- One strip of a workshop table on which users clamp fixtures, and on which a robot may stand.
- Strips lie side by side at a pitch of 135 mm, between end rails 1,170 mm apart.
- Clamping: M8 nuts for 10 mm slots, on a 45 mm pitch across the whole table. They must slide freely from end to end.
- Below: three cross bearers at −405, −180 and +405 mm from the middle of the length, with M5 threads 45 mm to each side of the strip's centre line.
- The table surface lies 25 mm above the bearers.
- A robot's foot pulls on bolts 135 mm apart; an emergency stop of 290 N m gives about 1.1 kN each.
- Hands and sleeves rub along the edges.
- 6,000 a year.

The section is the same over the full length, so an extrusion gives it. Sawing, six counterbored screw holes and the broken end edges finish the strip. 6063-T6 extrudes thin hollow sections well and anodises cleanly.

Three slots per strip make it 134 mm wide, which leaves 1 mm between neighbours. It is 1,169 mm long, 1 mm short of the gap. Lips of 4.5 mm hold the nuts, and the slots are 13 mm deep.

The strips need that 1 mm. Extruders hold such a width to about ±0.8 mm, so the gaps come out at 0.2 to 1.8 mm. With a gap of only 0.2 mm in the drawing, a strip could come out 0.6 mm wider than its pitch.

The fixing screws could block the nuts' way. I put them in the outer slots and sink their heads 5.5 mm below the slot floor, deeper than the 5 mm head. An 11 mm web stands under each slot to take the 9 mm counterbore, and 6.5 mm of metal stays under the head.

Elsewhere the section is hollow, with 2.2 mm walls. The top edges at both sawn ends are broken by 0.3 mm. Hands and sleeves rub along the slot mouths too, where square edges would scrape them, so the die gives these long edges a radius of 0.5 mm.

The model, in FreeCAD:

```python
"""Top plank. z runs along the strip from the middle of its length; y points up, and y = 0 is the table surface."""

import FreeCAD as App
import Part
from FreeCAD import Vector

CLEAR = {2: 2.4, 3: 3.4, 4: 4.5, 5: 5.5, 6: 6.6, 8: 9, 10: 11, 12: 13}
SINK = {5: 9, 6: 11}  # counterbores
EDGE_BREAK = 0.3  # on the cut edges that a hand meets
MOUTH_RADIUS = 0.5  # on the long edges of the slots' mouths, from the die
GRID = 45
LENGTH = 28 * GRID
SLOT, SLOT_LIP, SLOT_DEPTH, PROFILE_WALL = 10, 4.5, 13, 2.2
PLANK, PLANK_LENGTH, PLANK_PLAY = 25, LENGTH - 2 * GRID - 1, 1  # the play lets the extruded width vary by 0.8 either way
BEARER_X = (-405, -180, 405)
PLANK_SINK = 5.5  # the plank screws' heads lie below the slots' floors


def bored(shape, height, points, d, depth):
    """Holes down from a height."""
    return shape.cut([Part.makeCylinder(d / 2, depth, Vector(y, height, x), Vector(0, -1, 0)) for x, y in points])


def slot_corners(more=0):
    """Slot 10 of the 45 series, running in along x; with more, the wall round it."""
    side = [(0, 10 + more)] if more else [(0, SLOT / 2), (SLOT_LIP, SLOT / 2), (SLOT_LIP, 10)]
    side += [(9 + 0.4 * more, 10 + more), (SLOT_DEPTH + more, 6 + 0.4 * more)]
    return [(x, -y) for x, y in side] + side[::-1]


def slot_bar(middle, more=0):
    """The slot as a bar over the plank's length, running down from the top."""
    points = [Vector(middle + y, -x, -PLANK_LENGTH / 2) for x, y in slot_corners(more)]
    return Part.Face(Part.makePolygon(points + points[:1])).extrude(Vector(0, 0, PLANK_LENGTH))


def box(x0, y0, x1, y1):
    return Part.makeBox(x1 - x0, y1 - y0, PLANK_LENGTH, Vector(x0, y0, -PLANK_LENGTH / 2))


def plank_profile(slots):
    """A hollow section, over the plank's length."""
    half, xs = (slots * GRID - PLANK_PLAY) / 2, [(k - slots // 2) * GRID for k in range(slots)]
    web = (SINK[5] + 2) / 2
    voids = box(-half + PROFILE_WALL, -PLANK + PROFILE_WALL, half - PROFILE_WALL, -PROFILE_WALL)
    voids = voids.cut([slot_bar(x, PROFILE_WALL) for x in xs])
    voids = voids.cut([box(x - web, -PLANK, x + web, -14) for x in xs])
    section = box(-half, -PLANK, half, 0)
    section = section.makeFillet(1.5, [e for e in section.Edges if abs(e.CenterOfMass.z) < 0.01 and e.Length > PLANK_LENGTH - 1])
    return section.cut(voids.Solids).cut([slot_bar(x) for x in xs]).removeSplitter()


def break_ends(shape, half_width):
    """Chamfers a piece where its top meets its cut ends."""
    for way in (-1, 1):
        end = PLANK_LENGTH / 2
        corners = [(1, end - EDGE_BREAK - 1), (1, end + 1), (-EDGE_BREAK - 1, end + 1)]
        points = [Vector(-half_width, y, way * z) for y, z in corners]
        wedge = Part.Face(Part.makePolygon(points + points[:1])).extrude(Vector(2 * half_width, 0, 0))
        shape = shape.cut(wedge)
    return shape


SLOT_FLOOR = -SLOT_DEPTH
plank_screws = [(x, y) for x in BEARER_X for y in (-GRID, GRID)]

plank = plank_profile(3)
top_edges = [e for e in plank.Edges if abs(e.CenterOfMass.y) < 0.001 and e.Length > PLANK_LENGTH - 1]
plank = plank.makeFillet(MOUTH_RADIUS, [e for e in top_edges if abs(e.CenterOfMass.x) < GRID + SLOT])  # the outer corners are round already
plank = break_ends(plank, 2 * GRID)
plank = bored(plank, 0, plank_screws, CLEAR[5], PLANK)
plank = bored(plank, SLOT_FLOOR, plank_screws, SINK[5], PLANK_SINK)

result = plank.removeSplitter()
Part.show(result)
```
